The worm drive that swings a robot's flippers sits in a greased case, open on one side. This part closes it and carries one of the wheel's two bearings. 300 are needed a year.

Positions are along the wheel's axis, from its middle.

- The case's face is at 20 mm, with a round pocket of 66 mm diameter. It has four M3 threads at a radius of 37 mm, at 55, 125, 235 and 305 degrees from the worm's side.
- The bearing, 30 × 42 × 7 mm, starts at 12 mm. It must be in line with its twin in the case's floor.
- A magnet ring of 55 mm diameter turns up to 11.5 mm.
- The worm, 28 mm in diameter, lies across the wheel's axis at 0 mm, with its own axis 40 mm away.
- The 30 mm journal ends at 23.5 mm, and needs a lip seal of 30 × 37 × 4 mm.
- When the drive's clutch slips at 85 N m, the bearing takes about 1.9 kN across its axis.

Alignment with the twin bearing decides the shape. Screws in clearance holes can't give it, so a spigot does: 65.97 mm in diameter and 8 mm deep, it fits the case's pocket. Its end at 12 mm clears the magnet ring by 0.5 mm. The 0.5 mm chamfer round this end mustn't be made smaller: with it the spigot clears the worm by 0.16 mm, and a sharp edge would foul the worm by 0.1 mm.

The bearing's seat is bored into this spigot, 7 mm deep, so the load passes straight into the case's wall and not through the M3 screws. At 1.9 kN the seat bears 1900 / (42 × 7) = 6.5 MPa, which is little for 6061. A 37 mm bore goes on through the outside. It leaves a ledge behind the bearing, and takes the seal.

The flange is only 3 mm thick and 74 mm square, with corners of 25 mm radius. Four countersunk screws lie flush in it. Cover and spigot are milled from one plate.

CAD program (FreeCAD, mm):

```python
"""Medium cover."""

import math
import FreeCAD as App
import Part
from FreeCAD import Vector

SLIP = 0.03  # comes off a shaft that slides in
TIGHT = 0.02  # comes off the hole for a pressed bearing (N7), dowel or key
LEAD_IN = 0.5
pocket, half, wide, corner, screw = 66, 37, 20, 25, 3
OUTPUT_BEARING = 42 - TIGHT
OUTPUT_SEAL = 37
COVER_T = 3
Z = Vector(0, 0, 1)
CLEARANCE = {3: 3.4, 4: 4.5, 5: 5.5, 6: 6.6}


def polar(r, degrees):
    return r * math.cos(math.radians(degrees)), r * math.sin(math.radians(degrees))


def drilled(shape, points, out, d, depth, mouth=0):
    """Holes into a face that looks along out; mouth is the width of a 90 degree chamfer or countersink."""
    for p in points:
        shape = shape.cut(Part.makeCylinder(d / 2, depth, p, -out))
        if mouth:
            shape = shape.cut(Part.makeCone(d / 2 + mouth, d / 2, mouth, p, -out))
    return shape


def countersunk(shape, points, out, d, depth):
    """Seats for ISO 10642 screws."""
    return drilled(shape, points, out, CLEARANCE[d], depth, (2.24 * d - CLEARANCE[d]) / 2)


def cover_screws(z):
    return [Vector(*polar(pocket / 2 + screw + 1, angle), z) for angle in (55, 125, 235, 305)]


inner = wide - 8  # from the middle of a drive to its output bearings
top = wide + COVER_T

plate = Part.makeBox(2 * half, 2 * half, COVER_T, Vector(-half, -half, wide))
plate = plate.makeFillet(corner, [e for e in plate.Edges if e.BoundBox.ZLength > COVER_T / 2])

boss = Part.makeCylinder((pocket - SLIP) / 2, wide - inner, Vector(0, 0, inner))
boss = boss.makeChamfer(LEAD_IN, [e for e in boss.Edges if abs(e.CenterOfMass.z - inner) < 0.01])

part = plate.fuse(boss).removeSplitter()
part = drilled(part, [Vector(0, 0, inner)], -Z, OUTPUT_BEARING, 7, LEAD_IN)  # bearing 6806
part = drilled(part, [Vector(0, 0, top)], Z, OUTPUT_SEAL, top, LEAD_IN)
part = countersunk(part, cover_screws(top), Z, screw, COVER_T)

result = part
Part.show(result)
```
